Forearm length on this exoskeleton is set by moving the hand's parts along a bar. This piece is what moves: it carries the grip and the load. Datum: the wrist, x toward the hand, z 0 on the bar's flat outer face, z toward the bar.
- The wrist must lie anywhere from 200 to 300 mm from the elbow.
- Bar: 36 wide, lower edges bevelled 2 mm, floor 7 thick. It ends 245 mm from the elbow.
- Clamping slot in its floor: 5.5 wide, on the centreline, end centres 115 and 235 mm from the elbow. M5 x 16 screws with 1 mm washers come through it.
- Grip and load plate stand on z 0 at x 70, with three M4 threads at radius 11.8, the first toward +x.
- A plastic pod covers the outside, by M3 screws at (−45,0) and (35,0).
- Load: 5 kg hung at x 70, 56 mm to one side of the centreline, in any arm position.
- 40 a year, used indoors.

The slot decides where the clamps go. With the wrist at 200 mm it spans x −85 to 35; at 300 mm, −185 to −65. Only x −85 to −65 is open at both ends of travel, so the two M5 threads sit exactly there, and the slot's ends become the stops.

At full length just 38 mm of bar lies in the slide. The load, 49 N about 155 mm from the clamps, makes up to 7.6 N m in the bar's plane. Lips 7 high and about 6 thick grip the bar's sides, with 0.1 mm of play, and take this as a couple of roughly 300 N. That bends them at the root by some 18 MPa.

The plate is 185 × 48 and 10 thick. The M5 screws reach 8 mm into it. The lips end at x 30 and leave the grip's seat flat.

Lips and plate are milled from one block of 6061-T6 and anodised black. The grip screws pass through 4.5 mm holes from outside, and the pod's M3 threads are on the centreline.

CAD program (CadQuery, mm):

```python
"""Wrist slide. The wrist is the origin."""

import math
import cadquery as cq


def circle_of(count, radius, start=0, x=0):
    return [polar(radius, start + 360 * k / count, x) for k in range(count)]


def polar(radius, angle, x=0):
    return (x + radius * math.cos(math.radians(angle)), radius * math.sin(math.radians(angle)))


CLEAR = {3: 3.4, 4: 4.5, 5: 5.5, 6: 6.6, 8: 9}  # clearance drills, ISO 273 medium
SLIDE_T = 10
SLIDE_LIP = (6, 7)
SLIDE_PLAY = 0.1
FORE_W = 36
FORE_CLAMPS = (-85, -65)
WRIST_SLIDE, WRIST_LIPS = (-93, 92), (-93, 30)
GRIP_X = 70
GRIP_SCREWS = circle_of(3, 11.8, x=GRIP_X)
POD_SCREWS = ((-45, 0), (35, 0))


def slab(long, wide, low, high, r, x=0, y=0):
    return (
        cq.Workplane("XY", origin=(x, y, low))
        .rect(long, wide)
        .extrude(high - low)
        .edges("|Z")
        .fillet(r)
    )


def slide_lip(ends, bar_wide, low, side):
    return slab(
        ends[1] - ends[0],
        SLIDE_LIP[0] - SLIDE_PLAY / 2,
        low,
        low + SLIDE_LIP[1],
        2,
        sum(ends) / 2,
        side * (bar_wide + SLIDE_PLAY / 2 + SLIDE_LIP[0]) / 2,
    )


part = slab(
    WRIST_SLIDE[1] - WRIST_SLIDE[0], FORE_W + 2 * SLIDE_LIP[0], -SLIDE_T, 0, 2, sum(WRIST_SLIDE) / 2
)
for side in (1, -1):
    part = part.union(slide_lip(WRIST_LIPS, FORE_W, 0, side))

top = cq.Workplane("XY")
result = (
    part.copyWorkplane(top)
    .pushPoints([(x, 0) for x in FORE_CLAMPS])
    .hole(5, SLIDE_T)
    .copyWorkplane(top)
    .pushPoints(POD_SCREWS)
    .hole(3, SLIDE_T)
    .copyWorkplane(top)
    .pushPoints(GRIP_SCREWS)
    .hole(CLEAR[4], SLIDE_T)
)
```
